The housing of a lift screw hangs between two chassis lugs on two stub pins, one a side. This piece lengthens a pin's seat on the lug's outer face and carries the axle holder that keeps the pin in. Measured from the pin's axis, the structural steel lug is 25 mm thick, ends 34 mm ahead, behind and below with 28 mm corners, and runs on upward. The pin is 25 mm thick, and its load of 27.5 kN, always forward, acts 10 mm inside the lug's inner face. The holder is a 60 x 20 x 5 mm strip, centred 18 mm above the axis, with two M8 x 16 screws 36 mm apart. We need 360 a year, for dry indoor use.

The pin is a cantilever, so its seat must resist tilting. In the 25 mm lug alone, the edge of the bore would see about 280 MPa. A second 25 mm doubles the seat to 50 mm and brings that down to about 115 MPa.

The piece is laser-cut from S355 plate, which welds well to the lug. It is 56 mm wide and ends 28 mm below the axis with 22 mm corners, which leaves an even 6 mm step on the lug for a fillet weld. It rises 50 mm above the axis, past the holder's upper edge at 28 mm.

The 25 mm bore is drilled under size and reamed together with the lug after welding, so both halves line up. Two blind M8 threads, 14 mm deep, take the 11 mm of screw that passes the holder and don't break through to the weld face.

The part in CadQuery (millimetres):

```python
"""Lug doubler."""

import math
import cadquery as cq

TAP_DRILL = {4: 3.3, 5: 4.2, 6: 5, 8: 6.8, 10: 8.5, 12: 10.2, 16: 14}
DROP_LUG_T = 25
DOUBLER_W = 56
PIN_D = 25
HOLDER_AT = 18
HOLDER_PITCH = 36


def tan(degrees):
    return math.tan(math.radians(degrees))


def tapped(d, depth):
    """Blind hole below the origin: the thread so deep, and under it the core hole with the drill's point."""
    core, end = TAP_DRILL[d] / 2, depth + d / 2
    return (
        cq.Workplane("XZ")
        .polyline([(0, 0), (d / 2, 0), (d / 2, -depth), (core, -depth), (core, -end), (0, -end - core / tan(59))])
        .close()
        .revolve(360, (0, 0, 0), (0, 1, 0))
    )


HOLDER_SCREWS = [(way * HOLDER_PITCH / 2, HOLDER_AT) for way in (-1, 1)]

half = DOUBLER_W / 2
part = (
    cq.Workplane("XY")
    .center(0, (50 - half) / 2)
    .rect(DOUBLER_W, 50 + half)
    .extrude(DROP_LUG_T)
    .edges("|Z and <Y")
    .fillet(22)
    .edges("|Z and >Y")
    .fillet(10)
    .faces(">Z")
    .workplane(origin=(0, 0, DROP_LUG_T))
    .hole(PIN_D)
)
for x, y in HOLDER_SCREWS:
    part = part.cut(tapped(8, depth=14).translate((x, y, DROP_LUG_T)))

result = part
```
